A walk-behind concrete screed has its console behind the chassis, between two of these plates, and its handlebar runs through both. Measure from the centre of the 22 mm handlebar, forward meaning toward the machine. Two chassis cross tubes, 30 mm square, have their rear faces 295 mm forward and their centres 145 and 480 mm down. The console tray with its panel runs from 30 mm behind to 250 mm forward, and from 30 mm below to 70 mm above.

Inside each plate hangs a 10 kg stack of trim weights, 120 mm long and 180 mm high, centred 117 mm forward and 145 mm down, on two M12 bolts 120 mm apart in height. Outside sits a small electrical box on two M4 screws 142 mm apart in height, centred 227 mm forward and 160 mm down; its 18 mm cable gland passes through 40 mm below that centre. The operator puts up to 450 N on the bar, and a crane sling needs a hold for 40 kg. Build 400 a year for outdoor use.

One flat plate can reach everything, so it is laser cut from S235 and needs no bend. Strength isn't the issue: half of the 450 N, 295 mm behind the tubes, is 66 N m, and the cross tubes stand 335 mm apart to take it. The screws settle the thickness. At 4 mm an M4 thread gets more than five turns, so the electrical box needs no nuts.

The front edge lies on both cross tubes for welding. The outline covers the tray's side, leaves 4 mm behind the weights and 4 to 16 mm below them, and tapers to the lower tube.

The handlebar's hole has 0.4 mm of play so that the bar slides in before welding. The gland gets a 20 mm hole. A 30 mm eye for the sling lies 213 mm forward of the bar and 57 mm below it, clear of weights and box. The same plate serves left and right.

The model, in FreeCAD:

```python
"""Console plate. Carries the console and the trim weights from the rear cross tubes; about the handlebar, x forward and y up.

The places below are (x, z), forward of the machine's axle and above the floor.
"""

import FreeCAD as App
import Part
from FreeCAD import Vector
from math import sin, tan

SIDES = (-1, 1)
CLEAR = {3: 3.2, 4: 4.5, 5: 5.5, 6: 6.6, 8: 9, 12: 13}
SLIP = 0.4  # play of a tube in a cut hole, before welding
TUBE = 30
REAR_X = -1025
MIDDLE_Z = 560
UPPER_Z = 895
REAR_FACE = REAR_X - TUBE / 2
SLING_D = 30
REAR_SLING = (-1122, 983)
CONSOLE_T = 4
CONSOLE_FRONT = -1085
CONSOLE_REAR = -1365
CONSOLE_TOP = 1110
CONSOLE_FLOOR = 1010
HANDLEBAR = (-1335, 1040)
HANDLEBAR_D = 22
WEIGHT_AT = (-1218, 895)
WEIGHT = (120, 180, 20)
WEIGHT_BOLT = 60
BOX_AT = (-1108, 880)
BOX_L = 130
BOX_CABLE = -40
BOX_HOLE = 20
EAR = 6


def less(point, datum):
    return (point[0] - datum[0], point[1] - datum[1])


def outline(corners, datum=(0, 0)):
    """A face through corners (u, v) or (u, v, radius), measured from datum."""
    spots = [Vector(*less(c, datum), 0) for c in corners]
    runs, arcs = [], []
    for k, spot in enumerate(spots):
        radius = corners[k][2] if len(corners[k]) > 2 else 0
        back, on = (spots[k - 1] - spot).normalize(), (spots[(k + 1) % len(spots)] - spot).normalize()
        half = back.getAngle(on) / 2
        runs.append((spot + back * (radius / tan(half)), spot + on * (radius / tan(half))))
        if radius:
            middle = spot + (back + on).normalize() * (radius * (1 / sin(half) - 1))
            arcs.append(Part.Arc(runs[-1][0], middle, runs[-1][1]).toShape())
        else:
            arcs.append(None)
    edges = []
    for k, run in enumerate(runs):
        if (runs[k - 1][1] - run[0]).Length > 1e-6:
            edges.append(Part.LineSegment(runs[k - 1][1], run[0]).toShape())
        if arcs[k]:
            edges.append(arcs[k])
    return Part.Face(Part.Wire(edges))


def weight_bolts():
    return [(WEIGHT_AT[0], WEIGHT_AT[1] + s * WEIGHT_BOLT) for s in SIDES]


def case_screws():
    """The electrical box's two screws, as (x, z)."""
    return [(BOX_AT[0], BOX_AT[1] + s * (BOX_L / 2 + EAR)) for s in SIDES]


front, foot = CONSOLE_FRONT + 6, MIDDLE_Z - TUBE / 2
back, low = WEIGHT_AT[0] - WEIGHT[0] / 2 - 4, WEIGHT_AT[1] - WEIGHT[1] / 2 - 4
face = outline([(REAR_FACE, foot), (REAR_FACE, UPPER_Z + 20, 3), (front, UPPER_Z + 45, 10), (front, CONSOLE_TOP, 6), (CONSOLE_REAR - 2, CONSOLE_TOP, 6),
                (CONSOLE_REAR - 2, CONSOLE_FLOOR - 6, 12), (back, 995, 20), (back, low, 12), (-1125, low - 15, 50), (-1075, foot, 8)], HANDLEBAR)
plate = face.translated(Vector(0, 0, -CONSOLE_T / 2)).extrude(Vector(0, 0, CONSOLE_T))

holes = []
for points, d in (([HANDLEBAR], HANDLEBAR_D + SLIP), (weight_bolts(), CLEAR[12]), (case_screws(), 4), ([(BOX_AT[0], BOX_AT[1] + BOX_CABLE)], BOX_HOLE), ([REAR_SLING], SLING_D)):  # 4: M4
    for p in points:
        holes.append(Part.makeCylinder(d / 2, CONSOLE_T + 2, Vector(*less(p, HANDLEBAR), -CONSOLE_T / 2 - 1)))

result = plate.cut(holes)
Part.show(result)
```
